- Strengthens the top of the tube that carries a drone's spray nozzles, where the tube is pinched and pivots.
- Datum: the pivot, an M4 cross bolt.
- Stem: tube, 18 outside, 2 wall, ending 14 above the pivot and running 174 below; it has a 4.5 mm cross hole for the bolt.
- Two nylon cheeks are squeezed on it by the bolt; their friction holds its position. Their draft opens the gap outward: 22.02 at the ledge's corner, 22.21 at the pivot.
- The stem hangs, and swings 90° up and outward by hand. A fixed ledge has its upper corner 11 inboard of the pivot and 11 below. It should stop the swing at both ends.
- Carries about 0.2 kg of nozzles, and knocks from crops.
- Spray and fertiliser, outdoors.
- Make 8,000 a year.

The cheeks would have to close by 4.2 mm to grip the bare stem, and would press on its thin wall. A second tube bonded over it solves both, and needs no tool: 22 mm tube with a 1.9 wall, in 6061-T6, sawn, cross-drilled in a jig and anodised.

At the pivot the gap is 0.21 wider than the hanging tube, so the bolt first bends each cheek in by about 0.1 and then makes friction. That is a twentieth of what the bare stem would ask. The 18.2 bore leaves 0.1 a side for adhesive. At the bolt there are now 3.9 mm of wall in place of 2.

Its 11 mm radius also makes the stops. Hanging, the tube's side lies against the ledge's corner. Swung up, the stub above the pivot lies on the ledge's top; it is 14 long, so it overlaps by 3.

The head is 62 long: 14 above the pivot, level with the stem's end, and 48 below, which gives about 3,500 mm² of bond.

CAD program (build123d, mm):

```python
"""Stem head. Bonded over the stem's top, where the cheeks squeeze it."""

import math
from build123d import *

STEM_STUB = 14
STEM_HEAD_D, STEM_HEAD_WALL, STEM_HEAD_L = 22, 1.9, 62


def tan(degrees):
    return math.tan(math.radians(degrees))


def facing(at, along):
    """A place whose Z points along the given way."""
    return Location(Plane(origin=at, z_dir=along))


def rod(a, b, d, d_end=None):
    """A cylinder or cone from a to b."""
    a, b = Vector(a), Vector(b)
    plane = Plane(origin=a, z_dir=b - a)
    if d_end is None:
        return Solid.make_cylinder(d / 2, (b - a).length, plane)
    return Solid.make_cone(d / 2, d_end / 2, (b - a).length, plane)


def turned(profile):
    """Revolves a profile of (radius, z) about Z."""
    with BuildSketch(Plane.XZ) as section:
        with BuildLine():
            Polyline(*profile, close=True)
        make_face()
    return Solid.revolve(section.sketch.face(), 360, Axis.Z)


def hole(at, along, d, depth, **more):
    """A drilled hole; `more` gives tap, tap_depth, ream or countersink."""
    return {"at": tuple(Vector(at)), "along": tuple(Vector(along).normalized()), "d": d, "depth": depth, **more}


def drill(holes):
    """Cuts the holes from the piece that is being built; a thread stands at its major diameter."""
    for h in holes:
        at, along, r = Vector(h["at"]), Vector(h["along"]), h.get("ream", h["d"]) / 2
        bit = turned([(0, -0.5), (r, -0.5), (r, h["depth"]), (0, h["depth"] + r / tan(59))])
        add(bit.moved(facing(at, along)), mode=Mode.SUBTRACT)
        if "tap" in h:
            add(rod(at - along * 0.5, at + along * h["tap_depth"], h["tap"]), mode=Mode.SUBTRACT)
        if "countersink" in h:
            add(rod(at - along * 0.5, at + along * h["countersink"] / 2, h["countersink"] + 1, 0), mode=Mode.SUBTRACT)


def cross_hole(z, d, across=(1, 0, 0)):
    """An M4 clearance hole through a tube of diameter d."""
    return hole(Vector(across) * (d / 2) + Vector(0, 0, z), -Vector(across), 4.5, d + 2)


STEM_HEAD_HOLES = [cross_hole(0, STEM_HEAD_D)]
d = STEM_HEAD_D
wall = STEM_HEAD_WALL
z0 = STEM_STUB - STEM_HEAD_L
z1 = STEM_STUB
holes = STEM_HEAD_HOLES

with BuildPart() as part:
    with BuildSketch(Plane.XY.offset(z0)):
        Circle(d / 2)
        Circle(d / 2 - wall, mode=Mode.SUBTRACT)
    extrude(amount=z1 - z0)
    drill(holes)

result = part.part
```
